- Closes a round service opening in the white plastic cover of a tank-painting robot, above the signal plugs of its electronics box.
- The opening is 180 mm across, in an ASA wall 3 mm thick.
- A metal ring is bonded under the wall and reaches inwards to 148 mm diameter. It has three M3 threads on a 162 mm circle, evenly spaced.
- A loop of hoses moves over the cover, 20 mm or more clear of it. It must not catch if it sags, so nothing may stand above the cover's surface.
- Sun, rain and paint mist; the colour should age like the cover's.
- It is taken off by hand tool for service. No load beyond a resting hand.
- 40 a year, without a tool of its own.

A flat disc is enough, so it is routed from ASA sheet. That is the cover's own material, and both weather alike. A laser won't do: it melts the edge, and hot ASA gives off hydrogen cyanide. The sheet is 3 mm thick, like the wall, so the disc lies flush when it rests on the ring.

Its diameter is 177 mm. That leaves a seam of 1.5 mm all round, which takes up the trimming error of a formed cover and still overlaps the ring by 14.5 mm.

Three M3 screws hold it. Their countersinks are 6.7 mm wide and 1.7 deep, so no head catches a hose and 1.3 mm of plastic stays under each. The router cuts them in the same setting as the disc.

The part in build123d (millimetres):

```python
"""Hatch."""

from math import cos, radians, sin
from build123d import *

CLEARANCE = {3: 3.4, 4: 4.5, 5: 5.5, 6: 6.6, 8: 9.0, 10: 11.0, 12: 13.0}
SUNK_HEAD = 2.24  # ISO 10642 head, in thread diameters
LEAD_IN = 0.5


def bolt_circle(d, count, start=0):
    return [(d / 2 * cos(radians(start + 360 * k / count)), d / 2 * sin(radians(start + 360 * k / count))) for k in range(count)]


COVER_T = 3
HATCH_R = 90
HATCH_SEAM = 1.5
HATCH_SCREWS = bolt_circle(162, 3, -90)
UP, DOWN = (Align.CENTER, Align.CENTER, Align.MIN), (Align.CENTER, Align.CENTER, Align.MAX)
FLIP = Rot(180, 0, 0)
FACING = {"+X": Rot(0, 90, 0), "-X": Rot(0, -90, 0), "+Y": Rot(-90, 0, 0), "-Y": Rot(90, 0, 0), "+Z": Rot(0, 0, 0), "-Z": FLIP}


def seats(side, level, points=((0, 0),)):
    """Places on the face that looks toward side, each with its z pointing out; points hold the two other coordinates."""
    k = "XYZ".index(side[1])
    return [Pos(*p[:k], level, *p[k:]) * FACING[side] for p in points]


def on(side, level, points=((0, 0),)):
    return Locations(*seats(side, level, points))


def drill(d, depth):
    Cylinder(d / 2, depth, align=DOWN, mode=Mode.SUBTRACT)


def lead_in(d, size=LEAD_IN):
    Cone(d / 2, d / 2 + size, size, align=DOWN, mode=Mode.SUBTRACT)


def countersink(m, depth, proud=0):
    """On a round face the cone starts proud of it."""
    drill(CLEARANCE[m], depth + proud)
    lead_in(CLEARANCE[m], (SUNK_HEAD * m - CLEARANCE[m]) / 2 + proud)


with BuildPart() as hatch:
    Cylinder(HATCH_R - HATCH_SEAM, COVER_T, align=UP)
    with on("+Z", COVER_T, HATCH_SCREWS):
        countersink(3, COVER_T)

result = hatch.part
```
